A cap is needed for the top of a quadcopter's 5.8 GHz video antenna, to shield three thin wire lobes when the craft tumbles on grass or tarmac. It closes a round cup of 34.6 mm diameter. From the cup's rim, a spigot of 32 mm diameter stands 1.2 mm up to centre the cap, which is glued on. The lobes reach 14 mm from the axis at 3 mm height, and 4 mm height at 12 mm from the axis; nothing may touch them. The cap must let the signal through evenly all round, and it rides at the top of a tall stem, so it should be light. Dry outdoor use; 5,000 a year.

Metal would block the signal, so the cap is moulded in ABS, which passes it, takes knocks and glues readily to the cup. The shape is fully round, so it affects the signal alike in every direction.

The wall is about 1.2 mm throughout, which keeps mass down at the top of the stem and lets the moulding cool evenly. A short upright rim, 34.6 mm across, matches the cup. Inside, it clears the 32 mm spigot by 0.1 mm all round, enough for glue. Above the rim a sloping shoulder leads to a nearly flat top 9.2 mm up, so the cap glances off the ground. The slope follows the lobes and stays clear of them.

The mould parts on the rim. The gate is on the side, so the face that seats on the cup stays clean.

The part in FreeCAD (millimetres):

```python
"""Antenna dome."""

import math
import FreeCAD as App
import Part
from FreeCAD import Vector

CAP_D = 34.6


def turned(profile):
    """A half section (radius, z) for revolve, through corners (x, z) or (x, z, radius)."""
    points, runs = [Vector(c[0], 0, c[1]) for c in profile], []
    for k, (p, corner) in enumerate(zip(points, profile)):
        if len(corner) == 2:
            runs.append((p,))
            continue
        a = (points[k - 1] - p).normalize()
        b = (points[(k + 1) % len(points)] - p).normalize()
        half, r = a.getAngle(b) / 2, corner[2]
        middle = (a + b).normalize()
        runs.append((
            p + a * (r / math.tan(half)),
            p + middle * (r * (1 / math.sin(half) - 1)),
            p + b * (r / math.tan(half)),
        ))
    edges = []
    for run, following in zip(runs, runs[1:] + runs[:1]):
        if len(run) == 3:
            edges.append(Part.Arc(*run).toShape())
        edges.append(Part.LineSegment(run[-1], following[0]).toShape())
    return Part.Face(Part.Wire(edges))


r = CAP_D / 2
part = turned([
    (r, 0), (r - 0.1, 3), (r - 0.9, 3.3), (11, 8.3, 10), (7, 9.4), (6.8, 9.2), (0, 9.2),
    (0, 8), (6.8, 8), (10.5, 7.1, 9), (r - 1.9, 2.6), (r - 1.3, 2), (r - 1.2, 0),
]).revolve(Vector(0, 0, 0), Vector(0, 0, 1), 360)

result = part
Part.show(result)
```
